- Carries the hinge of a splicer's wind cover and stops the cover at 110° open. Used outdoors.
- Datum: plastic deck's top, under the hinge axis at mid-width; y toward the front. The axis is at z = 11.5.
- Two flanged bushes, 6.54 across and 3.8 long, press in from inside as far as x = ±19. Axle heads 6.2 across follow from x = ±23.1 outward.
- Cover knuckles of radius 7 turn at x = ±13.5 to ±18.4. Opened fully, their flat heels lie at z = 5.5, out to y = 9.
- M3 x 6 screws come up through the 2 mm deck at x = ±21.9, y = 11.
- On the deck stand two screw heads (5.5 across, 1.5 high, x = ±19, y = -3) and a cable collar at the datum, 10.8 x 7.4 and 2.8 high.
- Room: x = ±25, y = -8.2 to 26.
- Load: 20 N on the open cover, 90 from the axis.
- 1,500 a year.

The stop sets the loads. The heels meet it about 7.5 from the axis, so 20 N on the cover becomes 20 x 90 / 7.5 = 240 N there and about as much at the bushes. That is too much to hang on a thin plastic deck, so ears, stop and base are milled from one piece of 6061.

A ridge across the base, 5.5 high, catches both heels. They touch it over 3 mm, which gives 240 / (2 x 4.9 x 3) = 8 MPa on the plastic. No end mill can cut a sharp inside corner, so the four upright ones between ridge and ears have a radius of 1.6, which a 3 mm cutter leaves. They end level with the ridge's top: the heels still land flat, and the knuckles turn clear of them.

Each ear is 5.8 thick with a straight 6.5 bore, which takes the bush and then the axle's head. Both bores are reamed in line, so the axles don't bind.

The base reaches 14.8 in front of its screws. Tipping then pulls each with about 1,800 / 14.8 / 2 = 61 N.

The base plate is 2.5 thick. The cable collar stands 0.3 above it and keeps the leads off the metal edge. Shallow pockets underneath clear the screw heads by 0.2.

CAD program (FreeCAD, mm):

```python
"""Hinge bracket. Two ears with the bushes' seats in line; the cover's heels land on the ridge between them.

Drawn in the splicer's coordinates: the brief's datum lies at y = 39, z = 106.5.
"""

import FreeCAD as App
import Part
from FreeCAD import Vector
from math import radians, sqrt, tan

SIDES = (1, -1)  # right, left
PITCH = {1.6: 0.35, 2: 0.4, 3: 0.5}
MILL_R = 1.6  # inside corners left by a 3 mm end mill
DECK_Z = 106.5
WELL_Z = 104.5
KEYPAD_Z = 109.0
SPACER_FLANGE = 0.5
HINGE_Y = 39.0
HINGE_Z = 118.0
HINGE_R = 7.0
EAR_X0 = 19.0
EAR_X1 = 24.8
COVER_STOP_Z = 112.0
BUSH_SEAT_D = 6.5
HINGE_RAMP = [(62.0, 110.5), (56.0, KEYPAD_Z)]
HINGE_SCREWS = [(s * 21.9, 50.0) for s in SIDES]
BENCH_MOUNTS = [(s * 19.0, 36.0) for s in SIDES]
BENCH_SEAT_Z, BENCH_HEAD_ROOM = WELL_Z + SPACER_FLANGE, 6.6  # underside of the two screw heads on the deck, and width of the pockets over them
LAMP_WAY = (0, HINGE_Y, 8.0, 4.6, 1.0)
LAMP_COLLAR = 1.4


def drilled(centres, d, start, end):
    """Blind holes that end in the drill's point."""
    tools = []
    for x, y in centres:
        tools.append(Part.makeCylinder(d / 2, end - start, Vector(x, y, start)))
        tools.append(Part.makeCone(d / 2, 0, d / 2 / tan(radians(70)), Vector(x, y, end)))
    return tools


def tapped(centres, d, start, end):
    """Blind threads, with the core hole running on under them."""
    threads = [Part.makeCylinder(d / 2, end - start, Vector(x, y, start)) for x, y in centres]
    return threads + drilled(centres, d - PITCH[d], end, end + 2.5 * PITCH[d])


back = HINGE_Y - HINGE_R

# The ear's slope runs up from the ramp until it meets the round of the hinge
hinge = Vector(EAR_X0, HINGE_Y, HINGE_Z)
foot = Vector(EAR_X0, *HINGE_RAMP[0])
slope = (Vector(EAR_X0, HINGE_Y + 5, 119) - foot).normalize()
along = (hinge - foot).dot(slope)
off = (hinge - foot - slope * along).Length
meet = foot + slope * (along - sqrt(HINGE_R**2 - off**2))

heel = Vector(EAR_X0, back, HINGE_Z)
sides = Part.makePolygon([
    heel,
    Vector(EAR_X0, back, DECK_Z),
    Vector(EAR_X0, 64.8, DECK_Z),
    Vector(EAR_X0, 64.8, 110.5),
    foot,
    meet,
])
crown = Part.Arc(meet, hinge + Vector(0, 0, HINGE_R), heel).toShape()
width = EAR_X1 - EAR_X0
ear = Part.Face(Part.Wire(sides.Edges + [crown])).extrude(Vector(width, 0, 0))

# Both ends of the slope are rounded
middles = [corner + Vector(width / 2, 0, 0) for corner in (foot, meet)]
edges = [e for e in ear.Edges if any((e.CenterOfMass - m).Length < 0.001 for m in middles)]
ear = ear.makeFillet(2.1, edges)

profile = [(back, DECK_Z), (64.8, DECK_Z), (64.8, 110.5), *HINGE_RAMP, (50, KEYPAD_Z), (50, COVER_STOP_Z), (45, COVER_STOP_Z), (45, KEYPAD_Z), (back, KEYPAD_Z)]
points = [Vector(-EAR_X0, y, z) for y, z in profile]
ridge = Part.Face(Part.makePolygon(points + points[:1])).extrude(Vector(2 * EAR_X0, 0, 0))

bracket = ridge.multiFuse([ear, ear.mirror(Vector(0, 0, 0), Vector(1, 0, 0))]).removeSplitter()

# The upright corners between ridge and ears are left round by the cutter
middles = [Vector(s * EAR_X0, y, (KEYPAD_Z + COVER_STOP_Z) / 2) for s in SIDES for y in (45, 50)]
edges = [e for e in bracket.Edges if any((e.CenterOfMass - m).Length < 0.001 for m in middles)]
bracket = bracket.makeFillet(MILL_R, edges)

cuts = [Part.makeCylinder(BUSH_SEAT_D / 2, 60, Vector(-30, HINGE_Y, HINGE_Z), Vector(1, 0, 0))]
cuts += tapped(HINGE_SCREWS, 3, DECK_Z, DECK_Z + 5.5)
for x, y in BENCH_MOUNTS:  # over the screw heads on the deck
    cuts.append(Part.makeCylinder(BENCH_HEAD_ROOM / 2, BENCH_SEAT_Z + 3.2 - DECK_Z, Vector(x, y, DECK_Z)))

x, y, length, height, radius = LAMP_WAY
gap = LAMP_COLLAR + 0.15
length, height = length + 2 * gap, height + 2 * gap
lamp = Part.makeBox(length, height, KEYPAD_Z - DECK_Z, Vector(x - length / 2, y - height / 2, DECK_Z))
uprights = [e for e in lamp.Edges if e.BoundBox.ZLength > 1]
cuts.append(lamp.makeFillet(radius + gap, uprights))

for tool in cuts:
    bracket = bracket.cut(tool)

result = bracket
Part.show(result)
```
